- Under a drone's spray tank, this part closes the drain spout, holds the strainer and passes the liquid to the hose. Crews unscrew it by hand to clean the strainer.
- Datum: the spout's lower end, z up toward the tank.
- Spout: external thread 36 × 2 mm, from z = 1 to 15, bore 24 mm.
- Seal: flat silicone ring, 35.5 × 24 × 3 mm, squeezed to about 2.5.
- Strainer: 22 mm body standing up in the spout, with a flange of 26.8 mm, 2 mm thick.
- Hose elbow: G1/4 male thread, 7 mm long, screwed in from below on the axis.
- Load: 0.03 bar, hand torque with wet gloves, and tugs on a 12 mm hose.
- Crop chemicals.
- 300 a year.

The part has two threads on one axis and a stepped seat between them, so it is turned. Acetal cuts clean threads, stays stiff when wet, and 300 a year can come from bar.

From above, a recess 14 mm deep takes the spout's thread. After the seal there are over 10 mm of engagement, about five turns. In its floor a step of 27 mm, 2 mm deep, takes the strainer's flange. The seal's inner edge lies on that flange, so one ring seals the spout and holds the strainer down. Below the step, 9 mm of G1/4 thread take the elbow's 7.

The outside is 56 mm across for a gloved hand, with six milled flutes 5 mm deep. They still leave 5 mm of wall to the spout's thread, and stop 7 mm short of the upper edge, which stays a full ring.

The part in CadQuery (millimetres):

```python
"""Outlet cap. z from the floor of its threaded recess."""

import cadquery as cq

SPOUT_D = 36
OUTLET_D = 56
OUTLET_RECESS = 14
OUTLET_T = 11
PORT_D = 13.16
FLUTES, FLUTE_R, FLUTE_DEPTH, FLUTE_L = 6, 9, 5, 18
STRAINER_FLANGE = 27
STRAINER_SEAT = 2


def section(points):
    """A half section (radius, z) to revolve about z."""
    return cq.Workplane("XZ").polyline(points).close()


def outlet_flutes():
    """A grip for wet fingers."""
    return (
        cq.Workplane("XY", origin=(0, 0, -OUTLET_T))
        .polarArray(OUTLET_D / 2 + FLUTE_R - FLUTE_DEPTH, 0, 360, FLUTES)
        .circle(FLUTE_R)
        .extrude(FLUTE_L)
    )


r = OUTLET_D / 2
cap = section([
    (PORT_D / 2, -OUTLET_T),
    (r - 1, -OUTLET_T),
    (r, 1 - OUTLET_T),
    (r, OUTLET_RECESS),
    (SPOUT_D / 2, OUTLET_RECESS),
    (SPOUT_D / 2, 0),
    (STRAINER_FLANGE / 2, 0),
    (STRAINER_FLANGE / 2, -STRAINER_SEAT),
    (PORT_D / 2, -STRAINER_SEAT),
]).revolve(360, (0, 0, 0), (0, 1, 0))
cap = cap.cut(outlet_flutes())

result = cap
```
